The video aerial of a racing quadcopter runs up a 5 mm tube about 40 mm long, and this part holds that tube upright on the tail through crashes. It lies on a roof that falls 4° to each side from a ridge 18 mm above the base plate, and shares two M2 × 6 screws with the shell: they stand 7 mm either side of the centreline, 43.5 mm behind the plate's centre, in recesses 3.9 mm across whose floors are at 17.2 mm, and enter standoffs that end at 16 mm. The aerial lead, 1.13 mm thick, comes up through the roof 44.7 mm behind the centre, the propeller tips pass 15.5 mm from the centreline, and a straight driver must reach both screws; the yearly need is 2,000.

A rigid socket would snap the tube or itself, so the fin is TPU, injection moulded. Its base is an arrowhead 20.6 mm wide that stays about 5 mm inside the propeller tips. The underside follows the roof, and two short spigots drop into the shell's recesses to locate it.

The screw heads sit at 19.6 mm. That leaves 2.4 mm of thread in the standoffs from a 6 mm screw. They clamp on soft material, so they can only be seated lightly.

The socket is 7.1 mm deep, with a 4.6 mm bore that squeezes the 5 mm tube and a small ring inside that bites it. A 2.5 mm hole below passes the aerial lead. Two ribs run back into the socket's foot and brace it, then spread to tips 30.5 mm high. Each is cut back by a 3.9 mm way for the driver, with extra thickness behind the cut.

The model, in CadQuery:

```python
"""Fin."""

import math
import cadquery as cq

DRAFT = 1
LEAD_IN = 0.3
SQUEEZE = 0.2  # of TPU on each side of what it grips
M2_CLEAR = 2.2
HEAD_ROOM = 3.9
STANDOFF_H = 16
REAR_X, REAR_Y = 7, 43.5
REAR_STANDOFFS = [(REAR_X, REAR_Y), (-REAR_X, REAR_Y)]
REAR = 46.5
SPINE_FRONT_HALF = 11.6
CROWN = 18
ROOF_PITCH = 4
CROWN_R = 20
REAR_SEAT = 17.2
FIN_TIP, FIN_SHOULDER, FIN_HALF, FIN_REAR, FIN_TAIL_HALF, FIN_TOP = 21.7, 42.5, 10.3, 48.5, 4.5, 19.6
RIB_T, RIB_HEEL, RIB_TIP = 1.3, (2.6, 44.5), (6.7, 47.3, 30.5)
SOCKET_Y, SOCKET_D, SOCKET_TOP, SOCKET_FLOOR, AERIAL_HOLE = 44.7, 7.8, 27.6, 20.5, 2.5
RING_Z, RING_R, RING_H = 24.5, 0.5, 0.1
STICK_D = 5


def tan(degrees):
    return math.tan(math.radians(degrees))


def mirrored(half):
    """A closed outline from its +x half."""
    return half + [(-x, y) for x, y in reversed(half) if x] + half[:1]


def roof_section(apex, pitch, radius):
    """A pitched roof with a rounded ridge, wider and deeper than the shell."""
    half = SPINE_FRONT_HALF + 2
    outline = mirrored([(half, -10), (half, apex - half * tan(pitch)), (0, apex)])
    return cq.Sketch().polygon(outline).vertices(">Y").fillet(radius)


def fin_rib(side, inward=0):
    tip_x, tip_y, tip_z = RIB_TIP
    middle = [(0, FIN_TIP + 1.5, FIN_TOP - 1), (0, FIN_TIP + 1.5, FIN_TOP + 0.6), (tip_x, tip_y, tip_z), (tip_x - 0.3, tip_y + 0.9, tip_z - 1), (*RIB_HEEL, FIN_TOP - 1)]
    inner, outer = [
        [(side * (x + across - inward), y, z) for x, y, z in middle]
        for across in (-RIB_T / 2, RIB_T / 2)
    ]
    outlines = [[outer[i] for i in corners] for corners in ((0, 1, 2), (0, 2, 4), (2, 3, 4))]
    outlines += [[inner[i] for i in corners] for corners in ((0, 1, 4), (1, 3, 4), (1, 2, 3))]
    outlines += [[inner[i - 1], inner[i], outer[i], outer[i - 1]] for i in range(5)]
    faces = [
        cq.Face.makeFromWires(cq.Wire.makePolygon([cq.Vector(*p) for p in outline], close=True))
        for outline in outlines
    ]
    return cq.Workplane(obj=cq.Solid.makeSolid(cq.Shell.makeShell(faces)))


arrowhead = (
    cq.Sketch()
    .polygon(mirrored([(0, FIN_TIP - 1), (FIN_HALF, FIN_SHOULDER), (FIN_HALF, REAR), (FIN_TAIL_HALF, FIN_REAR)]))
    .vertices()
    .fillet(1)
)
fin = (
    cq.Workplane("XY", origin=(0, 0, STANDOFF_H))
    .placeSketch(arrowhead)
    .extrude(FIN_TOP - STANDOFF_H, taper=DRAFT)
)

for side in (1, -1):
    # keeps the rib whole behind the driver's way
    backing = (
        cq.Workplane("XY", origin=(side * REAR_X, REAR_Y, FIN_TOP))
        .circle(HEAD_ROOM / 2 + RIB_T)
        .extrude(RIB_TIP[2] - FIN_TOP)
        .intersect(fin_rib(side, RIB_T - 0.2))
    )
    fin = fin.union(fin_rib(side)).union(backing)

socket_h = SOCKET_TOP - STANDOFF_H
socket = (
    cq.Workplane("XY", origin=(0, SOCKET_Y, STANDOFF_H))
    .circle(SOCKET_D / 2 + socket_h * tan(DRAFT))
    .extrude(socket_h, taper=DRAFT)
)
fin = fin.union(socket)

# the underside lies on the roof
roof = (
    cq.Workplane("XZ", origin=(0, FIN_TIP - 2, 0))
    .placeSketch(roof_section(CROWN, ROOF_PITCH, CROWN_R))
    .extrude(FIN_TIP - FIN_REAR - 5)
)
fin = fin.cut(roof)

# spigots locate it in the shell's screw seats
spigots = (
    cq.Workplane("XY", origin=(0, 0, REAR_SEAT))
    .pushPoints(REAR_STANDOFFS)
    .circle(HEAD_ROOM / 2 - 0.1)
    .extrude(1)
)
fin = fin.union(spigots)

# straight way past the ribs for screw and driver
fin = (
    fin.copyWorkplane(cq.Workplane("XY", origin=(0, 0, RIB_TIP[2])))
    .pushPoints(REAR_STANDOFFS)
    .cboreHole(M2_CLEAR, HEAD_ROOM, RIB_TIP[2] - FIN_TOP, RIB_TIP[2] - STANDOFF_H)
)

socket_mouth = cq.Workplane("XY", origin=(0, SOCKET_Y, SOCKET_TOP))
fin = (
    fin.copyWorkplane(socket_mouth)
    .pushPoints([(0, 0)])
    .cboreHole(AERIAL_HOLE, STICK_D - 2 * SQUEEZE, SOCKET_TOP - SOCKET_FLOOR)
    .copyWorkplane(socket_mouth)
    .pushPoints([(0, 0)])
    .cskHole(AERIAL_HOLE, STICK_D + 2 * LEAD_IN, 90, 1)
)

# a ring in the socket bites the stick
ring = cq.Solid.makeTorus(
    STICK_D / 2 - SQUEEZE - RING_H + RING_R, RING_R, cq.Vector(0, SOCKET_Y, RING_Z), cq.Vector(0, 0, 1)
)
fin = fin.union(cq.Workplane(obj=ring))

result = fin
```
